- The fixed half of an electromagnet that pulls a shaking deck 50 times a second.
- Supply: 220 V, 50 Hz, through 6,000 turns, in half-wave pulses that start near the voltage peak or later. The steel must stay well below saturation.
- The coil's former slides over the core from the pole side. It is 29 mm long and 39.5 mm wide.
- Facing the poles is a steel bar, 60 mm wide, 11 mm high and 10 mm deep, at a gap of 0.7 mm. The gap must be settable by about 0.5 mm either way.
- Seat: a flat aluminium base with two M3 threads, 35 mm behind the pole faces and 25 mm either side of centre. The coil hangs 9.25 mm below the core, in a well through the base that is 44 mm wide and reaches 33 mm behind the pole faces.
- One for each feeder, 500 a year, in a dry room.

Pulsed flux would drive eddy currents in solid steel, so the core is a bonded stack of 0.5 mm laminations in M400-50A, 11 mm high like the bar it pulls.

An E shape brings the flux back on both sides of the coil. The middle leg is 20 mm wide: 311 V peak/(314 × 6,000 × 220 mm²) gives 0.75 T, about half of what the steel carries. Each outer leg and the yoke take half the flux, so 10 mm is enough for them.

The two windows are 30 mm long and 10 mm wide. That leaves 1 mm along the former and 0.25 mm at each side of it.

The screw holes are 4 mm on M3 screws, and that play sets the gap. They sit in the rear corners, where the diagonal still leaves 5 mm of steel on either side of each hole.

The part in CadQuery (millimetres):

```python
"""Core. The pole faces are at x = 0."""

import cadquery as cq

CORE_L = 40
CORE_W = 60
CORE_T = 11
LEG = 10
CORE_HOLE_D = 4
CORE_HOLES = [(LEG / 2 - CORE_L, side * (CORE_W - LEG) / 2) for side in (-1, 1)]

core = (
    cq.Workplane("XY")
    .moveTo(-CORE_L / 2, 0)
    .rect(CORE_L, CORE_W)
    .extrude(CORE_T)
    .pushPoints([(-(CORE_L - LEG) / 2, side * 3 * LEG / 2) for side in (-1, 1)])
    .rect(CORE_L - LEG, LEG)
    .cutBlind(CORE_T)
    .pushPoints(CORE_HOLES)
    .circle(CORE_HOLE_D / 2)
    .cutBlind(CORE_T)
)

result = core
```
